A tool hose slides through a bought guide beside a robot's forearm, and the guide has to sit further forward than the casting's mounting pad. Please design the bracket that links them.

All positions are x, y in the plane of the pad. The pad covers −36 to 14 in x and −22 to 50 in y. It has two M6 threads, at (−22, 36) and (0, −8), for screws 16 mm long.

The guide's centre is at (28, 24). Its foot is 86 x 22 mm and 10.5 mm thick, turned 15° clockwise from x, with two M6 screws 72 mm apart and 16 mm long. It must lie flat and parallel to the pad. The back of the bracket is hard to reach once fitted.

Hose weight and drag stay under 100 N. Used indoors; 1,500 a year.

Pad and guide are parallel, so a flat plate is enough. It is laser-cut from S235, tapped, and zinc-plated.

The guide's screws must hold without nuts, because the back cannot be reached. After the 10.5 mm foot they have 5.5 mm left, so the plate is 6 mm thick: nearly all of the thread is used, and no screw end touches the casting. Strength would ask for less. The outer guide screw stands 49 mm beyond the pad, and 100 N there bends the plate with only 4.9 N m.

The two pad screws go through 6.6 mm holes and reach 10 mm into the casting. Both heads lie outside the guide's foot, so the guide can come off while the plate stays.

The outline reaches x = 76, which leaves 10 mm of plate beside the outer thread. A slanted edge cuts off the lower front corner, where nothing is fixed. At the bottom the plate runs on to y = −62, below the pad.

CAD program (build123d, mm):

```python
"""Hose plate."""

import math
from collections import namedtuple
from build123d import *

G_EIGHTH = 9.73  # ISO 228, G1/8
PITCH = {3: 0.5, 4: 0.7, 5: 0.8, 6: 1, 8: 1.25, 10: 1.5, 12: 1.75, 14: 1, 16: 1.5, 20: 2.5, 22: 1.5, 24: 1.5, 30: 1.5, 50: 1.5, G_EIGHTH: 0.907}
CLEAR = {3: 3.4, 4: 4.5, 5: 5.5, 6: 6.6, 8: 9, 10: 11, 12: 13.5, 20: 22}  # ISO 273
LEAD = 0.5  # lead-in chamfer
SEAL_LEAD = (1.3, 2.25)  # across and along: 30 degrees, where a seal has to pass
X, Y, Z = Vector(1, 0, 0), Vector(0, 1, 0), Vector(0, 0, 1)


def grid(a, b):
    return [(u * a / 2, v * b / 2) for u, v in ((1, 1), (-1, 1), (-1, -1), (1, -1))]


def pair(a):
    return [(-a / 2, 0), (a / 2, 0)]


def facing(origin, normal, x_dir=None):
    """A face at origin that looks along normal."""
    return Plane(origin, x_dir or (Y if abs(normal.X) > 0.9 else X), normal)


def moved(face, x=0, y=0, z=0, turn=0):
    """That face, turned about its normal and then shifted."""
    return Plane(face.location * Rot(0, 0, turn) * Pos(x, y, z))


def outline(points, radius=0):
    """A sketch through these corners, rounded by radius."""
    turning = sum(a[0] * b[1] - a[1] * b[0] for a, b in zip(points, [*points[1:], points[0]]))
    with BuildSketch() as shape:
        Polygon(*(points if turning > 0 else points[::-1]), align=None)
        if radius:
            fillet(shape.vertices(), radius)
    return shape.sketch


def prism(sketch, z0, z1, on=Plane.XY, mode=Mode.ADD):
    extrude(on.offset(z0) * sketch, z1 - z0, dir=on.z_dir, mode=mode)


Cut = namedtuple("Cut", "kind face spots size depth above void")


def tapped(face, spots, d, depth, through=False):
    return Cut("tap through" if through else "tap", face, spots, d, depth, 0, 0)


def core_depth(cut):
    return cut.depth + (3 * PITCH[cut.size] if cut.kind == "tap" else 0)


def machine(cuts):
    tools = []
    for cut in cuts:
        if cut.kind == "flat":
            tools.append(Solid.extrude((cut.face * outline(grid(*cut.size[:2]), cut.size[2])).face(), cut.face.z_dir * cut.above))
            continue
        r, top = cut.size / 2, cut.above or 0.5
        wall = [(r, top), (r, -cut.depth)]
        if cut.kind == "tap":
            wall += [(r - PITCH[cut.size] / 2, -cut.depth), (r - PITCH[cut.size] / 2, -core_depth(cut))]
        if mouth := {"seat": (LEAD, LEAD), "seal seat": SEAL_LEAD, "countersink": (cut.void / 2 - r,) * 2}.get(cut.kind):
            wall = [(r + mouth[0], 0), (r, -mouth[1]), (r, -cut.depth)]
        tool = Solid.revolve((Plane.XZ * outline([(0, wall[0][1]), *wall, (0, wall[-1][1])])).face(), 360, Axis.Z)
        tools += [cut.face.location * Pos(*spot) * tool for spot in cut.spots]
    add(tools, mode=Mode.SUBTRACT)


Sheet = namedtuple("Sheet", "thick corners holes legs", defaults=((), ()))


def panel(corners, holes):
    """A flat outline with its holes; a corner (x, y, r) is reached by a hollow arc of that radius."""
    with BuildSketch() as shape:
        with BuildLine():
            for a, b in zip(corners, [*corners[1:], corners[0]]):
                RadiusArc(a[:2], b[:2], b[2]) if len(b) == 3 else Line(a[:2], b)
        make_face()
        for x, y, *size in holes:
            with Locations((x, y)):
                if len(size) == 1:
                    Circle(size[0] / 2, mode=Mode.SUBTRACT)
                else:
                    RectangleRounded(*size, 3, mode=Mode.SUBTRACT)
    return shape.sketch


def leg_panel(sheet, leg):
    half, root = math.dist(leg.a, leg.b) / 2, 2 * sheet.thick
    tip = leg.tip if isinstance(leg.tip, list) else [(half, leg.tip), (-half, leg.tip)]
    return panel([(-half, root), (half, root), *tip], leg.holes)


def fold(sheet):
    """Builds a sheet piece, with an inner bend radius of one thickness."""
    t = sheet.thick
    prism(panel(sheet.corners, sheet.holes), 0, t)
    for leg in sheet.legs:
        a, b = Vector(*leg.a), Vector(*leg.b)
        along, half = (b - a).normalized(), (b - a).length / 2
        edge = Plane((a + b) / 2, along, along.cross(Z))
        revolve(edge * outline([(-half, 0), (half, 0), (half, t), (-half, t)]), Axis(edge.origin + Z * 2 * t, -along), 90)
        prism(leg_panel(sheet, leg), t, 2 * t, edge)


Clamp = namedtuple("Clamp", "bore height screws")
TOOL_GUIDE = Clamp(46, 31, 72)
BRACKET_SCREWS = [(-22, 36), (0, -8)]
PLATE = 6
HOSE_PLATE = Sheet(PLATE, [(-48, -62), (34, -62), (76, 8), (76, 56), (-48, 56)], [(*spot, CLEAR[6]) for spot in BRACKET_SCREWS])
HOSE_PLATE_GUIDE = moved(facing((28, 24, HOSE_PLATE.thick), Z), turn=-15)
HOSE_PLATE_CUTS = [tapped(HOSE_PLATE_GUIDE, pair(TOOL_GUIDE.screws), 6, HOSE_PLATE.thick, True)]
sheet = HOSE_PLATE
cuts = HOSE_PLATE_CUTS

with BuildPart() as piece:
    fold(sheet)
    if cuts:
        machine(cuts)

result = piece.part
```
